A touch display needs a dark frame that hides its metal edge and the fixings beside it. Datum: the centre of the display's lit area, which is 149 mm wide and 108 mm high. The display's metal frame measures 161 x 116 mm and lies 1.3 mm behind your part, with a foam gasket between them that you must back all round.

Four screw bosses, 8 mm across, stand 86.5 mm to each side and 42 mm above and below the datum. They should not be seen.

Guests touch the glass with their fingers, so it must stay open to them. The housing round it will be shaped to your outline. The chest behind is about 270 mm wide. The frame is wiped with cleaner every day and is seen from close up. Quantity: 300 a year.

What guests see here is a flat, glossy black surface, and black acrylic sheet has that finish from the start. It is 2 mm thick and laser-cut, which also leaves clean edges and needs no tool for 300 pieces. But the laser leaves stress in these edges, and a cleaner with alcohol would soon craze and crack them. So each frame is annealed after cutting, for two hours at 80 °C with slow cooling, and the care instructions ask for a cleaner without alcohol or solvent.

The window is exactly the lit area, 149 x 108 mm, so no metal shows and fingers reach the glass. The bezel overlaps the metal frame by 6 mm at the sides and 4 mm above and below, which backs the whole gasket.

The width comes from the bosses. Their outer edges lie 90.5 mm from the middle, so the bezel reaches 93 mm, or 186 mm in all.

The upper edge is arched from 59 mm at the corners to 67 mm in the middle, and the lower one from 63 to 78 mm. This gives 145 mm of height. The corners have a radius of 7 mm, so nothing sharp meets a cloth or a child's hand. The window is the only opening. Nothing has to look or listen through the face beside it, and even a 3 mm hole there would catch dirt at every wipe.

The model, in build123d:

```python
"""Bezel, laser-cut from acrylic sheet and then annealed."""

from build123d import *

CUT = Mode.SUBTRACT
BEZEL_HALF, BEZEL_TOP, BEZEL_FOOT, BEZEL_R, BEZEL_T = 93, (59, 67), (-63, -78), 7, 2
LIT = (149, 108)


def pod_outline(grow, depth=0):
    """The bezel's outline, moved out by grow, at a depth under z = 0, the back of the bezel."""
    half, (top, crown), (foot, belly) = BEZEL_HALF + grow, BEZEL_TOP, BEZEL_FOOT
    with BuildSketch(Plane.XY.offset(-depth)) as sketch:
        with BuildLine():
            upper = ThreePointArc((half, top + grow), (0, crown + grow), (-half, top + grow))
            lower = ThreePointArc((-half, foot - grow), (0, belly - grow), (half, foot - grow))
            Line(upper @ 1, lower @ 0)
            Line(lower @ 1, upper @ 0)
        make_face()
        fillet(sketch.vertices(), BEZEL_R + grow)
    return sketch.sketch


with BuildPart() as bezel:
    with BuildSketch():
        add(pod_outline(0))
        RectangleRounded(*LIT, 1, mode=CUT)
    extrude(amount=BEZEL_T)

result = bezel.part
```
